This piece is the inner end of a drone's spray boom, and the boom folds on it. Datum: the upright pivot axis, at the height of the boom's centreline.

The pivot is an 8 mm shoulder screw. A 22 mm friction washer bears from below at 4 mm under the datum, an 18 mm sprung shim from above at 4 mm over it. The washer lies on a fixed shelf, whose top is 5 mm under the datum and which reaches 31 mm out from the pivot. A flat wall stands 12 mm inboard, facing straight outboard. Open, the boom sweeps 4° rearward; from there it folds 86° further back. The wall must stop it at both ends. A 6 mm locking pin rises 22 mm straight outboard of the pivot and reaches 5 mm past the washer's face.

The boom is a 12 mm tube that starts 37 mm out, with a 3.4 mm level cross hole 12 mm from its end. Its tip, 901 mm out, may see 33 N up, down or sideways. Port and starboard should share one part.

Both stops can be faces of the knuckle itself. I mill it from 24 × 16 mm 6061 bar. The front inboard corner stays square, with its end face cut 4° off, so it lies flat on the wall when the boom is open. The rear corner is rounded to 12 mm about the pivot, which lets it swing; at 86° the flat side meets the wall.

Round the pivot the bar is thinned to an 8 mm tongue between washer and shim. The tongue runs 33 mm out, so that the full section swings past the shelf's end with 2 mm to spare. The 6.2 mm lock hole sits 22 mm out, 4° off the centreline to match the sweep. 33 N at the tip bends the tongue there with 29 N m, or 153 MPa over the 17.8 mm left. The pivot hole is the weak section: when the tip is pushed up, the tongue levers on the washer's inboard rim and bends at the pivot with up to 29.7 N m, or 175 MPa over the 15.9 mm left, still within 6061-T6's yield of about 275 MPa.

Beyond the tongue the full section holds a 12.15 mm socket, 24 mm deep, for gluing in the tube, and a cross hole for an M3 bolt in case the glue lets go. Top and bottom are alike, so the part turned over serves the other side.

The model, in CadQuery:

```python
"""Boom knuckle."""

import math
import cadquery as cq

M3_CLEAR = 3.4
SOCKET_PLAY = 0.15
PIVOT_HOLE = 8.1
LOCK_X = 22
LOCK_HOLE = 6.2
BOOM_D = 12
BOOM_SWEEP = 4
KNUCKLE_W, KNUCKLE_H, KNUCKLE_LENGTH, TONGUE_T, TONGUE_END, KNUCKLE_BOLT = 24, 16, 61, 8, 33, 49
BOOM_START = 37


def knuckle_section():
    """Round on one corner, so that it folds; the square heel meets the flat wall when the boom is open."""
    r, lean = KNUCKLE_W / 2, math.radians(BOOM_SWEEP)
    touch = (-r * math.cos(lean), r * math.sin(lean))
    heel = (-r * (1 + math.sin(lean)) / math.cos(lean), -r)
    mid = math.pi / 4 + lean / 2
    return (
        cq.Workplane("XY")
        .moveTo(*touch)
        .lineTo(*heel)
        .lineTo(KNUCKLE_LENGTH, -r)
        .lineTo(KNUCKLE_LENGTH, r)
        .lineTo(0, r)
        .threePointArc((-r * math.cos(mid - lean), r * math.sin(mid - lean)), touch)
        .close()
    )


knuckle = knuckle_section().extrude(KNUCKLE_H / 2, both=True)
for s in (-1, 1):
    knuckle = knuckle.cut(
        cq.Workplane("XY")
        .box(TONGUE_END + KNUCKLE_W, KNUCKLE_W, KNUCKLE_H, centered=(False, True, True))
        .translate((-KNUCKLE_W, 0, s * (KNUCKLE_H + TONGUE_T) / 2))
    )

sweep = math.radians(BOOM_SWEEP)
knuckle = (
    knuckle
    .copyWorkplane(cq.Workplane("XY", origin=(0, 0, KNUCKLE_H / 2)))
    .pushPoints([(0, 0)])
    .hole(PIVOT_HOLE)
    .pushPoints([(LOCK_X * math.cos(sweep), -LOCK_X * math.sin(sweep))])
    .hole(LOCK_HOLE)
    .copyWorkplane(cq.Workplane("YZ", origin=(KNUCKLE_LENGTH, 0, 0)))
    .pushPoints([(0, 0)])
    .cskHole(BOOM_D + SOCKET_PLAY, BOOM_D + 1, 90, depth=KNUCKLE_LENGTH - BOOM_START)
    .copyWorkplane(cq.Workplane("XZ", origin=(0, -KNUCKLE_W / 2, 0)))
    .pushPoints([(KNUCKLE_BOLT, 0)])
    .hole(M3_CLEAR)
)

result = knuckle
```
